Each rubber track of a small robot is driven by a sprocket made of a steel disc with a drum on either face. Design the drum; 80 are needed a year. Datum: the disc's face, on the axis.
- The disc is Ø140. Nine M8 bolts on a 120 mm circle pass through it, midway between the lugs. Their heads or nuts need a socket.
- The track has a pitch of 60.5 mm, nine to a turn, and its cord lies 7.7 mm outside the drum.
- One row of lugs runs from 9 to 35 mm off the disc. A lug is 18 mm high, 24 mm long at its root and 6 mm at its tip.
- The track's edge is 71 mm off the disc.
- A fixed Ø62 housing reaches into the drum.
- The drum passes on half of 105 N m, in wet grit.

Nine pitches of 60.5 mm make a circle of 173.3 mm at the cord. Less 7.7 mm on each side, the drum's diameter is 158 mm.

I turn it from hollow acetal bar, which runs against rubber without rusting and needs no mould, then mill the pockets. These are 38 mm deep, 3 mm past the lugs. Their mouths are about 27 mm wide for a 24 mm root, and their floors lie 5.5 mm below the tips, so grit has room. If a single lug took all 52.5 N m at a 70 mm radius, it would press with 750 N, about 1.6 MPa on its flank.

The drum is 62 mm wide to support the track beyond the lugs. Its 85 mm bore clears the housing by 11.5 mm. Counterbores of 20 × 14 mm sink the heads and nuts and admit a socket, and about 8.5 mm of material remains between each bolt and the pockets.

The model, in OpenSCAD:

```openscad
// Sprocket half. A drum that carries the track, with a pocket for each lug of one row.

$fn = 96;
eps = 0.01;

FITTED_8 = 8.4;  // ISO 273 fine

SPROCKET_D = 158;
TEETH = 9;
HALF_W = 62;
HALF_BORE = 85;
POCKET_DEEP = 38;
SPROCKET_PCD = 120;
BOLT_SINK = 14;
BOLT_SINK_D = 20;
POCKET = [65, 9.5, 16];  // the root's centre and radius, and the flank angle

module bolt_circle(d, count, start = 0) {
    for (i = [0 : count - 1])
        rotate(start + 360 * i / count)
            translate([d / 2, 0, 0])
                children();
}

// Holes from the top face down into the piece.
module drill(d, depth) {
    bolt_circle(SPROCKET_PCD, TEETH, 180 / TEETH)
        translate([0, 0, HALF_W - depth])
            cylinder(d = d, h = depth + eps);
}

module drum() {
    bore = HALF_BORE / 2;
    rim = SPROCKET_D / 2;
    rotate_extrude($fn = 360)
        polygon([
            [bore, 0],
            [rim, 0],
            [rim, HALF_W - 2],
            [rim - 2, HALF_W],
            [bore + 1, HALF_W],
            [bore, HALF_W - 1]
        ]);
}

// A round root with flanks that open outwards past the rim.
module pocket() {
    centre = POCKET[0];
    root = POCKET[1];
    rake = POCKET[2];
    point = centre - root / sin(rake);
    flank = 60;
    hull() {
        translate([centre, 0])
            circle(root);
        polygon([
            [centre, 0],
            [point + flank * cos(rake), -flank * sin(rake)],
            [point + flank * cos(rake), flank * sin(rake)]
        ]);
    }
}

difference() {
    drum();
    for (i = [0 : TEETH - 1])
        rotate(360 * i / TEETH)
            translate([0, 0, -eps])
                linear_extrude(POCKET_DEEP + eps)
                    pocket();
    drill(FITTED_8, HALF_W + eps);
    drill(BOLT_SINK_D, BOLT_SINK);
}
```
